When a punch is drawn back, the plate clings to it. This part holds the plate down, and also guides the ram's rod. Heights are from the die's top face, on the ram axis.

The frame has a lip at 58.5 with a 54.5 hole through it and a 63 bore above. A return spring, 39.9 to 60.5 diameter, stands on this part at 70.5 and presses down with 5.9 to 17.7 kN; the plate pushes up with no more than that. The rod is 36 and travels 19. On its end sits a 42 diameter nut, from 34 to 57 at rest.

An M8 key screw comes in from one side at 64.5, must hold tight here, and passes its dog to the rod. For a tool change, nut and punch drop 12 and leave forwards, with their top at 46. Plates of 10 mm need 2 mm to spare. The user must see the punch. 2,000 a year.

The spring above pushes down at least as hard as the plate can push up, so a loose head on the frame's lip is enough. The part is turned from C45 bar, its legs milled, then blackened.

The head is 63 mm across and 12 mm thick, with a 36 mm bore that guides the rod and an M8 thread through its side for the key screw. The sleeve below is 54 mm outside and 43 mm inside, which clears the nut by 0.5 mm a side.

Its underside sits 14 mm above the die, 4 mm more than the thickest plate. A slot 44 mm wide and 40 mm high runs through from front to back. Nut and punch leave through it, and the user sees the punch. Two legs remain at the sides, 28 mm wide, with about 209 mm² together: 17.7 kN / 209 = 85 MPa, low for C45.

A bar up to 44 mm wide that lies front to back, with the hole in its middle, misses both legs, rises between them and stays on the punch. Wider work with a side edge less than 22 mm from the hole's centre misses one leg, tips on the other and bends the punch. The part as drawn holds any work safely only if it reaches 27 mm past the hole's centre to both sides. A bar under 54 mm wide must therefore lie from side to side, and a hole nearer than 27 mm to its end is not safely held either way; the puncher's instructions must say so.

No shape of this part within the brief cures the near end. To hold work closer in, a ledge would have to reach under the nut, which comes down to 34 - 19 = 15 mm above the die, while a 10 mm plate with 2 to spare takes 12. That leaves 3 mm at most. Half of 17.7 kN, 5 mm in from the leg on a ledge as wide as the leg, 28 mm, gives 8850 x 5 / (28 x 3² / 6) = 1050 MPa, far past C45's yield.

A lip across the slot's front would catch a narrow bar that lies front to back, but it must be split for the punch and stay under the leaving nut, at 34 - 12 = 22 mm. Each half is then 5.5 mm wide and at most 10 high. A 30 mm bar loads it with a quarter of 17.7 kN about 10 mm from its leg: 4425 x 10 / (5.5 x 10² / 6) = 480 MPa, with twist on top, also too much for C45. From side to side the legs hold the same bar without it.

The lead engineer must choose: accept the 27 mm limit with its instruction, or have the nut made slimmer, where each 2 mm off its diameter lets the legs start 1 mm closer to the punch.

CAD program (build123d, mm):

```python
"""Stripper: z = 0 under its legs, 14 above the die's top face; +X is the front.

NECK_Z, LIP_Z, KEY_Z and STRIPPER_Z count from the frame's underside, 92 below the die's top face.
"""

from build123d import *

PLAY = 0.04  # off the shaft in a close running fit
BREAK, ROOT_R = 0.5, 0.5  # edge chamfer; corner between sleeve and head
NECK_Z = 147.5
LIP_Z = NECK_Z + 3
PIPE_THREAD = (16.66, 1.337)
PIPE_TAPER = 1 / 16
ROD_D = 36
STRIPPER_Z, STRIPPER_D, LEG_GAP, LEG_W, LEG_L = 106, 54, 44, 28, 40
STRIPPER_BORE, HEAD_D, HEAD_Z, HEAD_T = 43, 63, LIP_Z - STRIPPER_Z, 12
STRIPPER_H = HEAD_Z + HEAD_T
KEY_D = 8
KEY_Z = LIP_Z + HEAD_T / 2
SET_D = 6
BOLT_D = 8


def turned(*outline):
    """Revolves an outline of (diameter, z) about Z; a third number rounds that corner."""
    with BuildPart() as part:
        with BuildSketch(Plane.XZ) as sketch:
            Polygon(*[(d / 2, z) for d, z, *_ in outline], align=None)
            for d, z, *radius in outline:
                if radius:
                    fillet(sketch.vertices().sort_by_distance((d / 2, z, 0))[0], radius[0])
        revolve(axis=Axis.Z)
    return part.part


STRIPPER_OUT = [(STRIPPER_D - 1, 0), (STRIPPER_D, BREAK), (STRIPPER_D, HEAD_Z, ROOT_R), (HEAD_D - PLAY - 1.6, HEAD_Z), (HEAD_D - PLAY, HEAD_Z + 0.8),
                (HEAD_D - PLAY, STRIPPER_H - BREAK), (HEAD_D - PLAY - 1, STRIPPER_H)]
STRIPPER_IN = [(STRIPPER_BORE, 0), (STRIPPER_BORE, HEAD_Z), (ROD_D, HEAD_Z), (ROD_D, STRIPPER_H - BREAK), (ROD_D + 1, STRIPPER_H)]
KEY_TAP = ((0, HEAD_D / 2, KEY_Z - STRIPPER_Z), (0, -1, 0), KEY_D, (HEAD_D - ROD_D) / 2 + 3, (HEAD_D - ROD_D) / 2 + 5)
CORE_DRILL = {SET_D: 5, BOLT_D: 6.8, PIPE_THREAD[0]: 15}


def tapped(at, along, d, length, depth):
    core, end = CORE_DRILL[d], d - length * PIPE_TAPER * (d == PIPE_THREAD[0])
    return Plane(at, z_dir=along) * turned((0, -1), (d, -1), (d, 0), (end, length), (core, length), (core, depth), (0, depth + 0.3 * core))


with BuildPart() as stripper:
    add(turned(*STRIPPER_OUT, *STRIPPER_IN[::-1]))
    with BuildSketch():
        Circle(STRIPPER_D)
        with GridLocations(0, LEG_GAP + LEG_W, 1, 2):
            Rectangle(LEG_W, LEG_W, mode=Mode.SUBTRACT)
    extrude(amount=LEG_L, mode=Mode.SUBTRACT)
    add(tapped(*KEY_TAP), mode=Mode.SUBTRACT)

result = stripper.part
```
